At the foot of a quadcopter's leg, this fitting holds the skid. Datum: where the two axes cross, at right angles. X runs along the skid, to the right seen from outside; Y up the leg; Z outward.

- Skid: a 10 mm tube running straight through, 290 mm long. Foam sleeves 23 mm thick begin at X = ±25 and rest on the ground.
- Leg: a 16 mm tube (+0/-0.1) with a 1 mm wall, its end at Y = 13. It leans 25° from the vertical, its top inward. A slot 4.8 mm wide and 7.5 deep crosses the end at 45°, from (-X, +Z) to (+X, -Z).

A landing on the skid's end puts 48 N there, 145 mm out: 7.0 N m on the fitting, which twists the leg with 2.9 N m. Both tubes must be replaceable with a hex key. 4,000 a year.

Two tubes have to be clamped separately in little space. One slit, from the top of the stem down into the skid's seat, serves both: two M2.5 screws through ears squeeze the leg, and a third, between leg and skid, squeezes the skid. Heads and lock nuts sink into pockets, so one key is enough.

The piece is moulded in PA6-GF30, parted on the slit's plane, with slides for the three tube openings. Draft would leave the seats loose, so the leg's has a straight 8 mm band and the skid's has four straight lands, 2.5 mm wide, at 10 mm diameter.

Two keys in the leg's seat take the 2.9 N m of twist. The cross tube is 47 mm long, which holds the skid over as much length as the sleeves allow. Beads stiffen its ends, and at 15.6 mm they stay well inside the sleeves' 23 mm, off the ground.

The model, in CadQuery:

```python
"""Tee. X along the skid, Y up the leg. It is slit from the top into the skid's seat: the ears squeeze the leg, the middle screw the skid."""

from math import cos, hypot, radians, sin, sqrt, tan
import cadquery as cq

M25_CLEAR = 2.8
LEG_D = 16
SKID_D = 10
TUBE_WALL = 1
DRAFT, SLIT_DRAFT, LEAD_IN, BLEND_R = 1.5, 0.6, 0.6, 1
POCKET_DRAFT = 1
SEAT_PLAY = 0.1  # of a 16 mm tube (+0/-0.1) at its seat's shoulder
GRIP_L = 8  # the band of a leg's seat that its clamp grips with, without draft
NUT_POCKET_AF, HEAD_POCKET_D = 5.15, 5.1  # for an M2.5 lock nut and an ISO 4762 head
CLAMP_GRIP = 3.5  # from a slit's middle to head and nut, so that an M2.5x12 stands three pitches out of its lock nut
KEY = (4.5, 7)
KEY_ANGLE = 45  # about the leg, clear of the slit
TEE_L, TEE_D, TEE_SLIT = 47, 14.6, 1.1
BEAD_X, BEAD_R, BEAD_D = 19.5, 1.8, 15.6
STEM_D, STEM_H = 20.6, 29
KEEL_R, KEEL_ANGLE = BEAD_D / 2, 10
BAND_D, BAND_AT = 21.6, (22, 27.5)
EAR_X, EAR_Y, EAR_R, EAR_H = 13.6, 24.5, 4.2, 5
MID_SCREW_Y, MID_GRIP = 8.7, 6.5
TEE_SCREWS = [(EAR_X, EAR_Y, CLAMP_GRIP), (-EAR_X, EAR_Y, CLAMP_GRIP), (0, MID_SCREW_Y, MID_GRIP)]  # x, y, half the grip
TEE_SEAT, TEE_CORE_Y, TEE_WEB = 13, 6.5, 6
SKID_LANDS, SKID_LAND_W = 4, 2.5  # ribs in the drafted seat, which grip the 10 mm skid from end to end


def leg_seat(shoulder, mouth):
    """The room for the leg's end, along Z: drafted but for the clamp's grip, with a lead-in at its mouth, and two keys on its shoulder that keep the skid straight."""
    r, (width, length), slope = (LEG_D + SEAT_PLAY) / 2, KEY, tan(radians(SLIT_DRAFT))
    taper, bore = length * slope, LEG_D / 2 - TUBE_WALL
    flank = [(width / 2, shoulder), (width / 2 - taper, shoulder + length)]
    outline = flank + [(-x, z) for x, z in reversed(flank)]
    key = cq.Sketch().polygon(outline + outline[:1]).vertices(">Y").fillet(0.45 * width).reset()
    keys = cq.Workplane("XZ").placeSketch(key).extrude(LEG_D, both=True)
    grip = [(r + taper, shoulder + length + z) for z in (0, GRIP_L)]
    lip = r + (mouth - LEAD_IN - GRIP_L - shoulder) * slope
    return (
        cq.Workplane("XZ")
        .polyline([(0, shoulder), (r, shoulder), *grip, (lip, mouth - LEAD_IN), (lip + LEAD_IN, mouth), (0, mouth)])
        .close()
        .revolve(360, (0, 0, 0), (0, 1, 0))
        .cut(keys)
        .union(cq.Workplane(obj=cq.Solid.makeCone(bore, bore + 2 * taper, 2 * length, cq.Vector(0, 0, shoulder))))
    )


def tee_bore():
    """The leg's seat, two cores beside the middle screw, and the slit down to the skid."""
    r, slope, taper = LEG_D / 2, tan(radians(DRAFT)), STEM_H * tan(radians(SLIT_DRAFT))
    seat = leg_seat(TEE_SEAT, STEM_H).rotate((0, 0, 0), (0, 0, 1), -KEY_ANGLE).rotate((0, 0, 0), (1, 0, 0), -90)
    half = TEE_WEB / 2
    web = (
        cq.Workplane("XY")
        .polyline([(-half, TEE_SEAT), (-half - TEE_SEAT * slope, 0), (half + TEE_SEAT * slope, 0), (half, TEE_SEAT)])
        .close()
        .extrude(r, both=True)
    )
    slit = (
        cq.Workplane("YZ")
        .polyline([(0, -TEE_SLIT / 2), (STEM_H, -TEE_SLIT / 2 - taper), (STEM_H, TEE_SLIT / 2 + taper), (0, TEE_SLIT / 2)])
        .close()
        .extrude(TEE_L / 2, both=True)
    )
    return (
        cq.Workplane("XY")
        .polyline([(0, TEE_CORE_Y), (r - TUBE_WALL - 0.2, TEE_CORE_Y), (r - TUBE_WALL, TEE_SEAT), (0, TEE_SEAT)])
        .close()
        .revolve(360, (0, 0, 0), (0, 1, 0))
        .cut(web)
        .union(seat)
        .union(slit)
    )


def skid_bore():
    """The skid's seat through the tee: drafted from the middle, with straight lands that grip and a lead-in at each end."""
    r, root, end = SKID_D / 2, (SKID_D + SEAT_PLAY) / 2, TEE_L / 2
    mouth = root + end * tan(radians(SLIT_DRAFT))
    lands = (
        cq.Workplane("YZ")
        .polarArray(r, 45, 360, SKID_LANDS)
        .rect(SKID_LAND_W, SKID_LAND_W)
        .extrude(end, both=True)
    )
    half = [(end, 0), (end, r + LEAD_IN), (end - LEAD_IN, r)]
    core = (
        cq.Workplane("XY")
        .polyline(half + [(-x, y) for x, y in reversed(half)])
        .close()
        .revolve(360, (0, 0, 0), (1, 0, 0))
    )
    return (
        cq.Workplane("XY")
        .polyline([(end, 0), (end, mouth), (0, root), (-end, mouth), (-end, 0)])
        .close()
        .revolve(360, (0, 0, 0), (1, 0, 0))
        .cut(lands)
        .union(core)
    )


def tee_body():
    """The tee before its bores: screw heads sink into +Z, nuts into -Z."""
    r = TEE_D / 2
    stem = (
        cq.Workplane("XY")
        .polyline([(0, -STEM_D), (STEM_D / 2, -STEM_D), (STEM_D / 2, BAND_AT[0] - 0.5), (BAND_D / 2, BAND_AT[0]), (BAND_D / 2, BAND_AT[1]),
                   (STEM_D / 2, STEM_H), (0, STEM_H)])
        .close()
        .revolve(360, (0, 0, 0), (0, 1, 0))
    )

    # the stem flattens toward the skid and wraps round it
    keel = radians(KEEL_ANGLE)
    y, z = -KEEL_R * sin(keel), KEEL_R * cos(keel)
    far_y, far_z = y + 2 * STEM_H * cos(keel), z + 2 * STEM_H * sin(keel)
    wrap = (
        cq.Workplane("YZ")
        .moveTo(far_y, far_z)
        .lineTo(y, z)
        .threePointArc((-KEEL_R, 0), (y, -z))
        .lineTo(far_y, -far_z)
        .close()
        .extrude(STEM_D, both=True)
    )

    bead = sqrt(BEAD_R**2 - (r - BEAD_D / 2 + BEAD_R) ** 2)  # half a bead's width on the tube
    cross_tube = (
        cq.Workplane("XY")
        .moveTo(-TEE_L / 2, 0)
        .lineTo(TEE_L / 2, 0)
        .lineTo(TEE_L / 2, r)
        .lineTo(BEAD_X + bead, r)
        .threePointArc((BEAD_X, BEAD_D / 2), (BEAD_X - bead, r))
        .lineTo(-BEAD_X + bead, r)
        .threePointArc((-BEAD_X, BEAD_D / 2), (-BEAD_X - bead, r))
        .lineTo(-TEE_L / 2, r)
        .close()
        .revolve(360, (0, 0, 0), (1, 0, 0))
    )

    def on_cross_tube(edge):
        middle = edge.positionAt(0.5)
        return abs(hypot(middle.y, middle.z) - r) < 0.01 and abs(middle.x) < STEM_D / 2 + 0.01

    body = stem.intersect(wrap).union(cross_tube)
    body = body.edges().filter(on_cross_tube).fillet(BLEND_R)

    bridge = (
        cq.Workplane("XY", origin=(0, EAR_Y, 0))
        .rect(2 * EAR_X, 2 * EAR_R - 1.5)
        .extrude(CLAMP_GRIP - 0.2, both=True, taper=DRAFT)
    )
    ears = (
        cq.Workplane("XY")
        .pushPoints([(EAR_X, EAR_Y), (-EAR_X, EAR_Y)])
        .circle(EAR_R)
        .extrude(EAR_H, both=True, taper=DRAFT)
    )
    body = body.union(bridge).union(ears)

    depth = STEM_D / 2
    nut_d = NUT_POCKET_AF / cos(radians(30))
    nut_mouth_d = (NUT_POCKET_AF + 2 * depth * tan(radians(POCKET_DRAFT))) / cos(radians(30))
    for x, y, grip in TEE_SCREWS:
        head = cq.Workplane("XY", origin=(x, y, grip)).circle(HEAD_POCKET_D / 2).extrude(depth, taper=-POCKET_DRAFT)
        nut = (
            cq.Workplane(cq.Plane((x, y, -grip), (0, 1, 0), (0, 0, -1)))
            .polygon(6, nut_d)
            .workplane(offset=depth)
            .polygon(6, nut_mouth_d)
            .loft(ruled=True)
        )
        screw = cq.Workplane("XY", origin=(x, y, 0)).circle(M25_CLEAR / 2).extrude(STEM_D / 2, both=True)
        body = body.cut(head).cut(nut).cut(screw)
    return body


body, leg, skid = tee_body(), tee_bore(), skid_bore()
result = body.cut(leg).cut(skid)
```
